This link bends the tip of a robotic thumb as the thumb closes. In the thumb's side view the root pin is the datum: y to the back, z to the tip.
- Lower end: a 3.02 mm pin, fixed in the hand's bracket, at (−8.5, −3.1). Two moving links leave 5.15 mm between them there.
- Upper end: a 2.96 mm pin in the thumb's tip, at (−1.5, 70.8). The tip is hinged to the thumb at (−12.5, 70). The tip's fork is 6.4 mm wide.
- In between, the motor's block fills the thumb up to y = −2.5 from z = 24 to 33.5, and the motor up to y = −3.0 as far as z = 43.5 and −3.1 as far as z = 63.5. The cover's inside is at y = 4.3. The link must clear them all while the thumb closes by 50° from this position.
- The 3 mm root pin crosses the thumb at (0, 0). The link passes on its tip side and must stop the thumb against it when it is opened 10° beyond this position.
- Load: about 75 N of compression when the tip presses on something.

We need 1,000 a year.

A straight bar between the pins would run through the motor, so the link has to go round behind it. It leaves the lower pin at a slant, passes the root pin, runs straight up between motor and cover, and bends forward again to the tip. The long middle part lies from y = 0.2 to 2.8. When the thumb has closed by 50°, this part leans almost 4° toward the motor and clears the motor's far end by little more than 0.1 mm, so it can't grow thicker on that side. Bores 0.1 mm too far apart would use up that gap too, so I keep their distance, and this face's place to them, within 0.03 mm.

That detour sets the strength. At the lower bend the bar's middle is about 8.7 mm off the line between the pins, so 75 N bends it with 650 N mm. A section 6 mm wide and 2.6 mm thick has 6.8 mm³, which gives 96 MPa in a straight bar. The inside of the bend, at 4.7 mm radius, takes 1.17 times that, and the direct compression adds 5 MPa: about 117 MPa in all, a quarter of what 7075-T6 bears before it yields. I mill it from 7075-T6 and round the bends generously.

Both eyes have 2.8 mm radius and run into the bar with fillets. The lower bore is 3.05 mm and the upper 3.0 mm, so both turn freely. The lower eye is narrowed to 5 mm to fit between the moving links. The slanted part meets the root pin when the thumb is wide open and so serves as the stop.

The part in build123d (millimetres):

```python
"""Thumb link. From the bracket to the back of the tip: it bends the tip as the root closes, and meets the root pin when the thumb is wide open.
The side view is drawn in the XY plane with the root pin as origin: x runs to the back (the brief's y), y to the tip (the brief's z), and z across the thumb."""

import math
from build123d import *

PIVOT_D = 3
BOSS_R = 2.8
TIP_PIVOT = (-12.5, 70)
TIP_PIN = (11, 0.8)
ANCHOR_R = 9
ANCHOR_ANGLE = 200
ANCHOR_RUN = 3.05
NUT_W = 5
THUMB_LINK_BENDS, THUMB_LINK_T, THUMB_LINK_W, THUMB_LINK_STEP = [(1.5, 10.2), (1.5, 61)], 2.6, 6, -4.8


def polar(r, angle, about=(0, 0)):
    return about[0] + r * math.cos(math.radians(angle)), about[1] + r * math.sin(math.radians(angle))


ANCHOR = polar(ANCHOR_R, ANCHOR_ANGLE)
LINK_PIN = (TIP_PIVOT[0] + TIP_PIN[0], TIP_PIVOT[1] + TIP_PIN[1])
FAR = 200


def slab(x, y, z):
    return Solid.make_box(x[1] - x[0], y[1] - y[0], z[1] - z[0], Plane((x[0], y[0], z[0])))


def wide(width):
    return -width / 2, width / 2


def belt(*discs):
    """The outline drawn tight round discs (centre, radius), taken anticlockwise; a negative radius is a hollow."""
    runs = []
    for (a, ra), (b, rb) in zip(discs, discs[1:] + discs[:1]):
        side = math.degrees(math.atan2(b[1] - a[1], b[0] - a[0]) - math.acos((ra - rb) / math.dist(a, b)))
        runs.append((side, polar(ra, side, a), polar(rb, side, b)))
    edges = []
    for (centre, r), (before, _, start), (after, end, onward) in zip(discs, runs[-1:] + runs, runs):
        turn = (after - before) % 360 - 360 * (r < 0)
        edges += [Edge.make_three_point_arc(start, polar(r, before + turn / 2, centre), end)] if r else []
        edges.append(Edge.make_line(end, onward))
    return Face(Wire(edges))


(y, low), (_, high) = THUMB_LINK_BENDS
r, t = 6, THUMB_LINK_T / 2
with BuildPart() as link:
    with BuildSketch() as side:
        add(belt((ANCHOR, t), ((y - r, low), r + t), ((y - r, high), r + t), (LINK_PIN, t), ((y - r, high), t - r), ((y - r, low), t - r)))
        for at in (ANCHOR, LINK_PIN):
            with Locations(at):
                Circle(BOSS_R)
            fillet([v for v in side.vertices() if abs(math.dist((v.X, v.Y), at) - BOSS_R) < 0.01 and abs(v.Y - at[1]) > 0.01], 2.5)
    extrude(amount=THUMB_LINK_W / 2, both=True)
    add([slab((-FAR, THUMB_LINK_STEP), wide(FAR), z) for z in ((-FAR, -NUT_W / 2), (NUT_W / 2, FAR))], mode=Mode.SUBTRACT)  # the lower eye lies between the two moving links
    for at, d in ((ANCHOR, ANCHOR_RUN), (LINK_PIN, PIVOT_D)):
        with Locations(at):
            Hole(d / 2)

result = link.part
```
